This is the housing over a drone's granule-throwing disc, open at the top. Datum: the disc's axis and the lower face of its 8 × 16 × 5 mm bearing, which this part holds.

- A lid closes it 37.5 mm up, with four 2.9 mm tapping screws, 98 mm out, at 0, 60, 120 and 180° from the right toward the rear.
- A guard hangs below on three such screws, 90.5 mm out at 35, 90 and 145°, put in from inside.
- Granules fall through, 26 mm behind the axis, in a stream 24 mm long.
- A gate inside swings out to 89 mm from the axis at the rear. Its drive's screws, 38 mm right and 26 mm behind, need access from below within a 20 mm circle. Ahead of the axis, nothing inside reaches beyond 25 mm.

The disc, 168 mm across, throws forward beneath. Landings load the part with 20 N. Sun, fertiliser. 300 a year.

The loads are small; sunlight, fertiliser and the many openings decide. I mould it in ASA, which stands sunlight, with a 2.5 mm floor and walls that thin from 3 mm at the foot to about 2 mm at the top for release.

The floor is a full circle, 195 mm across, and roofs the disc. Behind the axis the wall follows it at 97 mm, which leaves the gate 5 mm. Ahead nothing needs that room, so the wall is flatter and runs only 40 mm from the axis. Five gussets, 22 mm high, brace it to the floor left in front.

The bearing stands on the floor in a ring that is moulded with stock and milled to 15.96 mm for a light press. The floor has 13 mm for the shaft, 26 mm for the granules and 21.5 mm for the gate's screws.

The lid's screw bosses are cored from both ends, so that no thick plastic sinks.

The model, in CadQuery:

```python
"""Spreader body. The origin lies on the disc's axis, 72.5 mm below the bearing's lower face."""

import math
import cadquery as cq

UP = cq.Vector(0, 0, 1)
DOWN = cq.Vector(0, 0, -1)


def polar(r, degrees):
    return r * math.cos(math.radians(degrees)), r * math.sin(math.radians(degrees))


SPREADER_R, SPREADER_FRONT, SKIN = 97, -40, 2.5
BOX_Z = 70
LID_Z = 110
BOX_FLOOR = BOX_Z + SKIN
LID_SCREWS = [polar(SPREADER_R + 1, a) for a in (0, 60, 120, 180)]
GUARD_SCREWS = [polar(90.5, a) for a in (35, 90, 145)]
GUSSET_XS, GUSSET_H = (-62, -33, 0, 33, 62), 22
DROP_Y = 26
DROP_R = 11
SERVO_AT = (38, DROP_Y)
HORN_D = 20
DISC_BEARING_SEAT = 15.96
DRAFT = 0.7


def rod(at, way, d, length, end_d):
    """A cone from a point along a direction."""
    return cq.Solid.makeCone(d / 2, end_d / 2, length, cq.Vector(*at), way)


def spreader_plan(z, inset):
    """Round behind the disc's axis, flatter before it."""
    front_r = (SPREADER_R ** 2 + SPREADER_FRONT ** 2) / (-2 * SPREADER_FRONT)
    front_y = SPREADER_FRONT + front_r
    back = SPREADER_R - inset
    y = (back ** 2 - (front_r - inset) ** 2 + front_y ** 2) / (2 * front_y)
    x = math.sqrt(back ** 2 - y ** 2)
    return (
        cq.Workplane("XY", origin=(0, 0, z))
        .moveTo(x, y)
        .threePointArc((0, back), (-x, y))
        .threePointArc((0, SPREADER_FRONT + inset), (x, y))
        .close()
    )


seat_d = DISC_BEARING_SEAT

height = LID_Z - BOX_FLOOR
part = cq.Workplane("XY", origin=(0, 0, BOX_Z)).circle(SPREADER_R + 0.5).extrude(SKIN)
part = part.union(spreader_plan(BOX_FLOOR, 0).extrude(height, taper=DRAFT))

for x in GUSSET_XS:
    foot = cq.Vector(x * 1.15, -math.sqrt((SPREADER_R - 1.5) ** 2 - (x * 1.15) ** 2), BOX_FLOOR)
    heel = cq.Vector(x, SPREADER_FRONT + x * x / 260 + 2, BOX_FLOOR)
    side = (foot - heel).cross(UP).normalized()
    peak = heel + cq.Vector(0, 0, GUSSET_H)
    tip = peak + (foot - heel).normalized()
    sections = [
        cq.Wire.makePolygon([a - side * w, b - side * w, b + side * w, a + side * w], close=True)
        for a, b, w in ((heel, foot, 1.1), (peak, tip, 0.7))
    ]
    part = part.union(cq.Workplane(obj=cq.Solid.makeLoft(sections, True)))

cavity = cq.Solid.makeLoft([
    spreader_plan(BOX_FLOOR, 3).val(),
    spreader_plan(LID_Z, 3 - height * math.tan(math.radians(DRAFT))).val(),
])
part = part.cut(cq.Workplane(obj=cavity))

for x, y in LID_SCREWS:
    part = (
        part.union(cq.Workplane(obj=rod((x, y, BOX_Z), UP, 7.6, LID_Z - BOX_Z, 6.6)))
        .cut(cq.Workplane(obj=rod((x, y, LID_Z), DOWN, 2.4, 10, 2.2)))
        .cut(cq.Workplane(obj=rod((x, y, BOX_Z), UP, 4.2, LID_Z - BOX_Z - 10, 3.2)))
    )

# seat of a 688 bearing
seat = (
    cq.Workplane("XZ")
    .polyline([
        (10.8, BOX_FLOOR),
        (10.6, BOX_FLOOR + 5),
        (8.4, BOX_FLOOR + 5),
        (seat_d / 2, BOX_FLOOR + seat_d / 2 - 3.4),
        (seat_d / 2, BOX_FLOOR),
    ])
    .close()
    .revolve(360, (0, 0, 0), (0, 1, 0))
)
part = part.union(seat)

floor_holes = (
    cq.Workplane("XY", origin=(0, 0, BOX_Z))
    .circle(13 / 2)
    .moveTo(0, DROP_Y).circle(DROP_R + 2)
    .moveTo(*SERVO_AT).circle((HORN_D + 1.5) / 2)
    .pushPoints(GUARD_SCREWS).circle(3.3 / 2)
    .extrude(SKIN)
)
result = part.cut(floor_holes)
```
